The carriage of a linear module carries 350 N on the customer's flat plate. x and y are from its centre, z from the mounting face.

It sits on four guide blocks, 34 wide, tops at z 44, at x ±43, y ±39, each with M4 threads on 26 x 26, 6 deep. The −y blocks set its direction. The plate lies above a fixed cover whose top is at z 84. The only way out is a gap each side: base wall up to z 56, inner face at y 60; cover edge at z 71, reaching out to y 58. Inside, the cover's underside is at z 80 to y ±29, then slopes down.

A toothed belt, 20 wide, has its tooth-side land at z 63.35 and is 1.74 thick above that. Two clamps, 40 long and 38 wide, at x ±52.5 press its ends up, by M4 threads at ±12.5, ±15 from each clamp's centre. Bumpers, 25 in diameter, hit at y ±31, z 57. Sensors need a flag on either side. 500 a year.

All the neighbours run lengthwise, so one section does the work: a 6063-T6 extrusion, cut to 150 long, with block seats and wing tops milled, then anodised.

A neck 10 thick passes through each side gap from z 58.5 to 68.5, with 2.5 mm free above and below. Outside, the wings rise to z 87, 3 mm over the cover. They are 10 thick, which leaves 2.5 mm of metal either side of an M5 thread. Each top has two M5 holes and a 5 mm dowel hole, and each side has two M5 threads for a flag.

A lip 3 mm deep locates the −y blocks; on the other side it is cut back 0.5, so the two rails don't fight. The block screws' heads sit deep, at z 64, so M4 x 25 screws enter the blocks by 5 mm.

The belt lies in a channel 1.44 deep, so the clamps squeeze it by 0.3. An 8 mm sight hole at each clamp's inner end shows when the belt is fully in.

CAD program (CadQuery, mm):

```python
"""Carriage."""

import math
import cadquery as cq

EDGE = 1  # chamfer on the wings, doubled at their lower outer corners
SEAT_Z = 20
RELIEF = 0.5  # only the near rail and its blocks lie against a shoulder
DOWEL_DEPTH = 8
RAIL_Y = 39
BLOCK_W = 34
BLOCK_H = 24
BLOCK_HOLES = 26
BLOCK_X = 43
BLOCK_THREADS = [(a * BLOCK_HOLES / 2, b * BLOCK_HOLES / 2) for a in (-1, 1) for b in (-1, 1)]
MAIN_PITCH, MAIN_W, MAIN_TEETH = 5, 20, 20
TOOTH = {5: (0.57, 1.17, 2.9, 2), 3: (0.38, 0.8, 1.7, 1.15)}  # by pitch: land under and back over the pitch line, tooth width, height
MAIN_R = MAIN_TEETH * MAIN_PITCH / math.tau
AXIS_Z = 48
CARRIAGE_L = 150
WING_Y, WING_T, WING_LOW, WING_TOP = 66, 10, 58.5, 87
WING_HOLES = [(x, s * WING_Y) for s in (-1, 1) for x in (-60, 60)]
WING_DOWELS, WING_DOWEL_D = [(0, s * WING_Y) for s in (-1, 1)], 5  # H7
FLAG_HOLES = [(-34, 72), (34, 72)]
LEG_Y, LEG_Z, LIP_H = (19.5, 57), SEAT_Z + BLOCK_H, 3
SADDLE_Y, SADDLE_Z, NECK_Y, NECK_Z, BLOCK_SCREW_Z = 32, 75, 44, 68.5, 64
CLAMP_Z = AXIS_Z + MAIN_R - TOOTH[MAIN_PITCH][0]
CHANNEL_W, CHANNEL_Z = MAIN_W + 1, AXIS_Z + MAIN_R + TOOTH[MAIN_PITCH][1] - 0.3  # squeezes the belt
BLOCK_SCREWS = [(a * BLOCK_X + x, b * RAIL_Y + y) for a in (-1, 1) for b in (-1, 1) for x, y in BLOCK_THREADS]
CLAMP_TEETH = 8
CLAMP_X = 52.5
CLAMP_L = CLAMP_TEETH * MAIN_PITCH
CLAMP_HOLES = [(a * 12.5, b * 15) for a in (-1, 1) for b in (-1, 1)]
CLAMP_SCREWS = [(s * CLAMP_X + x, y) for s in (-1, 1) for x, y in CLAMP_HOLES]
SIGHT_HOLES, SIGHT_D = [(s * (CLAMP_X - CLAMP_L / 2), 0) for s in (-1, 1)], 8
SCREW = {3: (0.5, 3.4, 6.5, 3.5, 5.5, 2.5), 4: (0.7, 4.5, 8, 4.5, 7, 3), 5: (0.8, 5.5, 9.5, 5.5, 8.5, 4), 6: (1, 6.6, 11, 6.5, 10, 5)}
THREAD = {3: 8, 4: 12, 5: 12.5, 6: 14}  # usual depth of a blind thread
FLAG_THREAD = 8
REAM, REAM_RUN_OUT = 0.2, 1.5  # a blind reamed hole is drilled this much smaller and deeper


def on_z(z):
    return cq.Workplane("XY", origin=(0, 0, z))


def core(d):
    return round(d - SCREW[d][0], 1)


def drilled(d, depth):
    return depth + 3 * SCREW[d][0]


def tapped(body, face, points, d, depth=None):
    """Threads of a set depth in a face; under the flag threads the drill comes out inside the wing."""
    depth = depth or THREAD[d]
    return body.copyWorkplane(face).pushPoints(points).cboreHole(core(d), d, depth, drilled(d, depth))


def reamed(body, face, points, d):
    return body.copyWorkplane(face).pushPoints(points).cboreHole(d - REAM, d, DOWEL_DEPTH, DOWEL_DEPTH + REAM_RUN_OUT)


def counterbored(body, face, points, d, depth, sink=None):
    return body.copyWorkplane(face).pushPoints(points).cboreHole(SCREW[d][1], SCREW[d][2], sink or SCREW[d][3], depth)


def symmetric(half):
    """An outline from the corners (u, v, radius) of its right half."""
    return half + [(-u, v, r) for u, v, r in reversed(half)]


def carriage_body():
    inner, outer, lip = WING_Y - WING_T / 2, WING_Y + WING_T / 2, RAIL_Y - BLOCK_W / 2
    corners = symmetric([(CHANNEL_W / 2, CHANNEL_Z, 0), (CHANNEL_W / 2, CLAMP_Z, 0), (LEG_Y[0], CLAMP_Z, 0), (LEG_Y[0], LEG_Z - LIP_H, 0), (lip, LEG_Z - LIP_H, 0),
                         (lip, LEG_Z, 0), (LEG_Y[1], LEG_Z, 0), (LEG_Y[1], WING_LOW, 2), (outer - 2 * EDGE, WING_LOW, 0), (outer, WING_LOW + 2 * EDGE, 0),
                         (outer, WING_TOP - EDGE, 0), (outer - EDGE, WING_TOP, 0), (inner + EDGE, WING_TOP, 0), (inner, WING_TOP - EDGE, 0),
                         (inner, NECK_Z, 1), (NECK_Y, NECK_Z, 3), (SADDLE_Y, SADDLE_Z, 3)])
    body = cq.Workplane("YZ").polyline([(u, v) for u, v, r in corners]).close().extrude(CARRIAGE_L / 2, both=True)
    for u, v, r in corners:
        if r:
            body = body.edges(cq.selectors.NearestToPointSelector((0, u, v))).fillet(r)
    relief = (
        cq.Workplane("YZ")
        .center(lip - RELIEF / 2, LEG_Z - LIP_H / 2)
        .rect(RELIEF, LIP_H)
        .extrude(CARRIAGE_L / 2, both=True)
    )
    return body.cut(relief)


carriage = carriage_body()
carriage = counterbored(carriage, on_z(SADDLE_Z), BLOCK_SCREWS, 4, SADDLE_Z - LEG_Z, SADDLE_Z - BLOCK_SCREW_Z)  # square block 15
carriage = counterbored(carriage, on_z(SADDLE_Z), CLAMP_SCREWS, 4, SADDLE_Z - CLAMP_Z)
carriage = carriage.copyWorkplane(on_z(SADDLE_Z)).pushPoints(SIGHT_HOLES).hole(SIGHT_D, SADDLE_Z - CLAMP_Z)
carriage = tapped(carriage, on_z(WING_TOP), WING_HOLES, 5)
carriage = reamed(carriage, on_z(WING_TOP), WING_DOWELS, WING_DOWEL_D)
for side in (-1, 1):
    flank = cq.Workplane(cq.Plane((0, side * (WING_Y + WING_T / 2), 0), (-side, 0, 0), (0, side, 0)))
    carriage = tapped(carriage, flank, FLAG_HOLES, 5, FLAG_THREAD)

result = carriage
```
